Two folding propeller blades turn on shoulder screws that stand up from a hub. This part joins the screws' upper ends, so that the blades' pulls cancel and do not bend the screws.

- Screws: 38 mm apart, shoulder 4.96 mm across and 7.5 mm long, head 7.5 mm across.
- Washer, blade eye and spring washer take up 6.0 mm of each shoulder; this part fills the rest, under the head.
- The spring washers below it are 10 mm across.
- At 4,700 rpm each blade pulls outward with an estimated 750 N. Assume this part takes all of it.
- It should bear as soon as the blades pull.
- It spins in the open air, so it must be light and balanced.
- 12,000 a year.

The load is a straight pull between two screws, so a flat link is enough, and the shoulders leave exactly 1.5 mm for it.

It is weakest beside the holes. There it is 13.6 mm wide less a 5.2 mm hole: 750 / (8.4 x 1.5) = 60 MPa, against about 276 MPa yield for 6061-T6. The rounded ends are nearly 14 mm wide, which covers the spring washers. The middle narrows to about 10 mm, where no hole weakens it.

A 5.2 mm hole slips easily over both shoulders, but centred play would let the screws lean before the plate helped. So the holes stand 37.84 mm apart, not 38. The play then lies on the inner side, and the plate bears after 0.04 mm.

Shape and holes are the same about the centre, for balance. At 12,000 a year a compound die pays: it blanks the outline and punches both holes in one stroke, so their places relative to the edge do not vary.

The part in CadQuery (millimetres):

```python
"""Tie plate."""

import cadquery as cq

BLADE_PIVOT = 19
TIE_THICK = 1.5
SIGNS = (1, -1)

TIE_CORNERS = [(BLADE_PIVOT + 7, -7.5), (BLADE_PIVOT + 7, 7.5), (0, 5), (-BLADE_PIVOT - 7, 7.5), (-BLADE_PIVOT - 7, -7.5), (0, -5)]
TIE_PUNCHED = [(s * (BLADE_PIVOT - 0.08), 0) for s in SIGNS]  # the play lies inward, so that the tie bears as soon as the blades pull

result = (
    cq.Workplane("XY")
    .polyline(TIE_CORNERS)
    .close()
    .extrude(TIE_THICK)
    .edges("|Z")
    .edges("not (<X or >X)")
    .fillet(20)
    .edges("|Z")
    .edges("<X or >X")
    .fillet(6)
    .faces(">Z")
    .workplane(origin=(0, 0, TIE_THICK))
    .pushPoints(TIE_PUNCHED)
    .hole(5.2)
)
```
